Closes one end of a small air cylinder and guides the rod that passes through it.

- Datum: the cover's inner face, z outward.
- Cylinder: 17 mm bore that widens by a 30° cone to an 18 mm seat, from z = 6.4. A plate and a ring hold the cover at z = 9.
- Air enters through a 2 mm hole in the bore's wall, centred at z = 1, and must reach the chamber.
- Rod: 9.95 mm, in a bought bush 10 × 12 × 5.
- Rod seal: 10 × 14 × 2.5, put in from outside.
- Bore seal: O-ring 15 × 1.
- End stop: a rubber ring, 13.9 × 10.6 × 1.5, glued on, to stand 1 mm out of the inner face.
- Load: 89 N outward at 0.6 MPa; the rod's side load.
- The bore is anodised; up to 50 °C.
- 8,000 a year.

Everything here is round, so the cover is turned from 6061 bar. Pilot, O-ring groove and bush seat come from one chucking, because the rod must run true to the bore. The seal's pocket follows in the second.

The 16.92 mm pilot alone centres the cover; its 0.08 mm of play leaves room for anodising and for the swell over the pressed bush. The 17.8 mm flange is free in its seat. It is 2.5 mm thick with its own cone, and is caught between the bore's cone and the ring, with 0.1 mm of float so the ring always finds its groove.

The first 2 mm are a nose of 15.6 mm. Air spreads through the 0.7 mm gap round it, where no seal runs.

The floor of the O-ring's groove lies 0.8 mm from the cylinder's wall, which squeezes the cord by 20%. Between it and the 12 mm bush seat 1.7 mm of wall remains. A recess 0.5 mm deep locates the rubber stop.

The part in FreeCAD (millimetres):

```python
"""Rod cover. The inner face lies at z = 0."""

import math
import FreeCAD as App
import Part
from FreeCAD import Vector

EDGE = 0.3  # broken edges
CONE_ANGLE = 30
BORE = 17  # 148 mm2 round the 10 mm rod, as much as a 16 mm bore has round an 8 mm one
SEAT_D = 18  # the whole step to the bore is a cone: it leads the seals in, and the cover's flange is caught between it and the ring
COVER_L, COVER_FLANGE, COVER_PLAY, FLANGE_PLAY = 9, 2.5, 0.08, 0.2  # the pilot alone centres the cover, with room for the anodising and the swell over its bush
NOSE_D, NOSE_L = 15.6, 2  # the air comes in round the cover's nose, where no seal runs
COVER_HOLE = 10.4
O_DEPTH = 0.8
O_WIDTH = 1.5
COVER_O_AT = 3.2
DAMPER_SUNK = 0.5
DAMPER_SEAT_D = 14
ROD_SEAL_OD = 14
ROD_SEAL_POCKET = 2.7
ROD_D = 10
BUSH_WALL, ROD_BUSH_L = 1, 5  # the rod runs in a wrapped bush to ISO 3547


def tan(degrees):
    return math.tan(math.radians(degrees))


def cone(wide, narrow):
    """Length of a lead-in between two diameters."""
    return (wide - narrow) / 2 / tan(CONE_ANGLE)


pilot, flange, step = BORE - COVER_PLAY, SEAT_D - FLANGE_PLAY, COVER_L - COVER_FLANGE
bush = ROD_D / 2 + BUSH_WALL

# half section as (radius, z)
profile = [
    # nose and pilot
    (DAMPER_SEAT_D / 2, 0),
    (NOSE_D / 2, 0),
    (NOSE_D / 2, NOSE_L),
    (pilot / 2 - EDGE, NOSE_L),
    (pilot / 2, NOSE_L + EDGE),
    # O-ring groove
    (pilot / 2, COVER_O_AT),
    (BORE / 2 - O_DEPTH, COVER_O_AT),
    (BORE / 2 - O_DEPTH, COVER_O_AT + O_WIDTH),
    (pilot / 2, COVER_O_AT + O_WIDTH),
    # flange
    (pilot / 2, step - cone(BORE, pilot)),
    (flange / 2, step + cone(flange, BORE)),
    (flange / 2, COVER_L),
    # rod seal pocket
    (ROD_SEAL_OD / 2 + EDGE, COVER_L),
    (ROD_SEAL_OD / 2, COVER_L - EDGE),
    (ROD_SEAL_OD / 2, COVER_L - ROD_SEAL_POCKET),
    (COVER_HOLE / 2, COVER_L - ROD_SEAL_POCKET),
    # bush bore and damper seat
    (COVER_HOLE / 2, DAMPER_SUNK + ROD_BUSH_L),
    (bush, DAMPER_SUNK + ROD_BUSH_L),
    (bush, DAMPER_SUNK + EDGE),
    (bush + EDGE, DAMPER_SUNK),
    (DAMPER_SEAT_D / 2, DAMPER_SUNK),
]
points = [Vector(r, 0, z) for r, z in profile]
section = Part.Face(Part.makePolygon(points + points[:1]))
cover = section.revolve(Vector(0, 0, 0), Vector(0, 0, 1), 360)

result = cover
Part.show(result)
```
